The 230 V cable of a gate motor ends under this cover, which hangs on the underside of the gearbox.

Take the gearbox face as zero and the motor's axis as centre. A spigot of 89.9 mm stands 6 mm high, with an O-ring of 2 mm cord in a groove 87 mm across, from 1.3 to 4 mm. Three M5 holes lie on a 55 mm radius, at 135°, 225° and 315°. The terminal block stands at 0°, from 22.5 to 33.5 mm off the axis and up to 20 mm high; its plug reaches 26 mm, and the leads loop up to 35 mm. The cable comes in on the axis through an M16 gland, 19 mm tall outside and 19 mm across flats. Gland included, stay within 60 mm.

The cover must insulate, resist fire and keep to IP54 outdoors. An electrician takes it off for wiring. Plan for 16,000 a year.

Live terminals call for an insulating cover that does not feed a fire, so I mould it in PA6-GF30 of class V0, with walls of 2.5 mm.

A round drum, 96 mm across, fits over the spigot and squeezes the O-ring radially by about 0.35 mm. The seal then does not depend on how hard the flange is clamped, and the three screws are enough. A small cone at the mouth leads the ring in.

From the drum rises a box 74 mm square and 40 mm high. Its width clears the terminal block's edge by 0.6 mm, and its inner height of 37.5 mm clears the looped leads. The gland sits in a well 30 mm wide and 10 mm deep, so it stands 9 mm proud instead of 19, and the whole ends at 49 mm. Everything draws in one direction, so the mould needs no slides.

CAD program (build123d, mm):

```python
"""Terminal cap."""

import math
from build123d import *

DRAFT = 2
SEAT_DRAFT = 0.6
CLEARANCE = {3: 3.4, 4: 4.5, 5: 5.5, 6: 6.4, 8: 9}  # holes for metric screws
PAD_D = 98
EAR_CIRCLE_R, EAR_R = 55, 6
EAR_ANGLES = (135, 225, 315)  # from the terminal block's direction
SPIGOT_D = 90
CAP_H, CAP_SIDE, CAP_CORNER, CAP_DRUM_D, CAP_DRUM_H, CAP_FLANGE_T, CAP_WALL = 40, 74, 13, 96, 12, 4, 2.5
GLAND_WELL_D = 30
GLAND_WELL = 10
GLAND_HOLE_D = 16.2


def tan(degrees):
    return math.tan(math.radians(degrees))


def polar(r, degrees):
    return r * math.cos(math.radians(degrees)), r * math.sin(math.radians(degrees))


def drafted(d, height, draft=DRAFT):
    """A boss or a cored hole that stands on the current place, d across at its foot."""
    with BuildPart(mode=Mode.PRIVATE) as cone:
        Cone(d / 2, d / 2 - height * tan(draft), height, align=ON_FOOT)
    return cone.part


ON_FOOT = (Align.CENTER, Align.CENTER, Align.MIN)
EARS = [polar(EAR_CIRCLE_R, angle) for angle in EAR_ANGLES]


def eared_flange(height, grow=0.0):
    """The round flange with three ears, drafted from its foot."""
    with BuildPart(mode=Mode.PRIVATE) as flange:
        add(drafted(PAD_D + 2 * grow, height))
        with BuildSketch():
            with Locations(*[Rot(0, 0, angle) * Pos(EAR_CIRCLE_R - EAR_R, 0) for angle in EAR_ANGLES]):
                SlotCenterToCenter(2 * EAR_R, 2 * (EAR_R + grow))
        extrude(amount=height, taper=DRAFT)
    return flange.part


def cap_body(inset):
    """Drum and box of the terminal cap; with the wall as inset, the room inside."""
    drum = SPIGOT_D + 0.35 if inset else CAP_DRUM_D
    with BuildPart(mode=Mode.PRIVATE) as body:
        add(drafted(drum, CAP_DRUM_H - inset, SEAT_DRAFT if inset else DRAFT))
        fillet(body.edges().sort_by(Axis.Z)[-1], 1 if inset else 3)
        with BuildPart() as box:
            with BuildSketch():
                RectangleRounded(CAP_SIDE - 2 * inset, CAP_SIDE - 2 * inset, CAP_CORNER + 2 - inset)
            extrude(amount=CAP_H - inset, taper=1)
            fillet(box.faces().sort_by(Axis.Z)[-1].edges(), 0.6 if inset else 2)
        with Locations((0, 0, CAP_H - GLAND_WELL - inset)):
            add(drafted(GLAND_WELL_D + 2 * inset, GLAND_WELL + 1, -3), mode=Mode.SUBTRACT)
    return body.part


with BuildPart() as cap:
    add([cap_body(0), eared_flange(CAP_FLANGE_T)])
    add(cap_body(CAP_WALL), mode=Mode.SUBTRACT)
    Cone(SPIGOT_D / 2 + 0.7, SPIGOT_D / 2, 1.2, align=ON_FOOT, mode=Mode.SUBTRACT)  # lead-in for the O-ring
    with Locations(*EARS):
        add(drafted(CLEARANCE[5] + 0.2, CAP_FLANGE_T, 1), mode=Mode.SUBTRACT)
    Cylinder(GLAND_HOLE_D / 2, 2 * CAP_H, mode=Mode.SUBTRACT)

result = cap.part
```
